- Takes the drive from a small servo motor to a pinion shaft in a robot's wrist, slowing it 6 to 1.
- Datum: the shim against the shaft's bearing, 21 mm across; distances run toward the shaft's free end.
- Motor pinion: 13 teeth, module 0.6, 25 degrees, profile shift +0.2. Its axis is 27.3 mm away and its teeth lie from 28.5 to 40.5 mm.
- Shaft: a 12.01 mm seat, 39.5 mm long, with a 4 mm key from 0.5 to 18.5 mm and an M4 thread in its end.
- A second wheel, 44.5 mm across, turns 38.8 mm away, from 3 to 21 mm.
- The housing's bore round the wheel is 49 mm.
- Torque: 10 N m at peak, both ways, at up to 1,000 rpm in oil.
- It must come off the shaft without damage.
- 1,200 a year.

Six to one on 13 teeth makes 78 teeth, with a shift of -0.2 to keep the centre distance. The wheel is 47.8 mm across and just turns in its 49 mm bore.

It cannot lie beside the second wheel, because their rims would overlap by some 7 mm. So the 10 mm toothed rim sits at the far end of a 40 mm hub, in line with the motor pinion. The hub is 21 mm across, like the shim it bears on, and passes the other wheel with 6 mm to spare.

The peak puts 430 N on the teeth, on a small module, so they are hobbed in 16MnCr5 and case-hardened. The hub is left soft: it is pressed on cold over its key, with 0.01 mm of interference. The bore is ground after hardening. Two M5 threads in the web take a puller.

The part in CadQuery (millimetres):

```python
"""J6 spur wheel. z = 0 is its toothed end, at the shaft's free end; z runs toward the shim, which the hub meets at z = 40."""

import math
import cadquery as cq

LEAD = 0.3  # lead-in chamfer

module, teeth, face = 0.6, 78, 10
pressure = 25
backlash = 0.02
shift = -0.2
pitch_r = module * teeth / 2
tip_d = module * (teeth + 2 + 2 * shift)
root_d = tip_d - 4.5 * module

WHEEL_BORE = 12
WHEEL_KEY = 4
hub, length = 21, 40


def half_gap(radius):
    """Half the angle of an involute tooth gap at that radius."""
    involute, angle = lambda a: math.tan(a) - a, math.radians(pressure)
    base = pitch_r * math.cos(angle)
    return (math.pi / 2 + backlash / module - 2 * shift * math.tan(angle)) / teeth - involute(angle) + involute(math.acos(base / radius))


# blank
wheel = (
    cq.Workplane("XY")
    .circle(tip_d / 2)
    .extrude(face)
    .faces(">Z")
    .edges()
    .chamfer(LEAD)
    .faces(">Z")
    .workplane()
    .circle(hub / 2)
    .extrude(length - face)
    .faces(">Z")
    .workplane()
    .hole(WHEEL_BORE)
    .faces("<Z or >Z")
    .edges()
    .chamfer(LEAD)
)

# teeth
root, tip = root_d / 2, tip_d / 2 + 0.05
flank = [(r * math.cos(half_gap(r)), r * math.sin(half_gap(r))) for r in (root, (root + tip) / 2, tip)]
other = [(x, -y) for x, y in flank]
gap = (
    cq.Workplane("XY")
    .moveTo(root, 0)
    .lineTo(*flank[0])
    .threePointArc(flank[1], flank[2])
    .lineTo(tip + module, 0)
    .lineTo(*other[2])
    .threePointArc(other[1], other[0])
    .close()
    .extrude(face)
    .val()
)
gaps = cq.Workplane("XY").polarArray(0, 180 / teeth, 360, teeth).eachpoint(lambda loc: gap.moved(loc))
wheel = wheel.cut(gaps)

# keyway
reach = WHEEL_BORE / 2 + 0.4 * WHEEL_KEY + 0.2  # DIN 6885
wheel = wheel.cut(cq.Workplane("XY").box(reach, WHEEL_KEY, length, centered=(False, True, False)))

# puller taps
taps = cq.Workplane("XY").pushPoints([(0, 15), (0, -15)]).circle(5 / 2).extrude(face)

result = wheel.cut(taps)
```
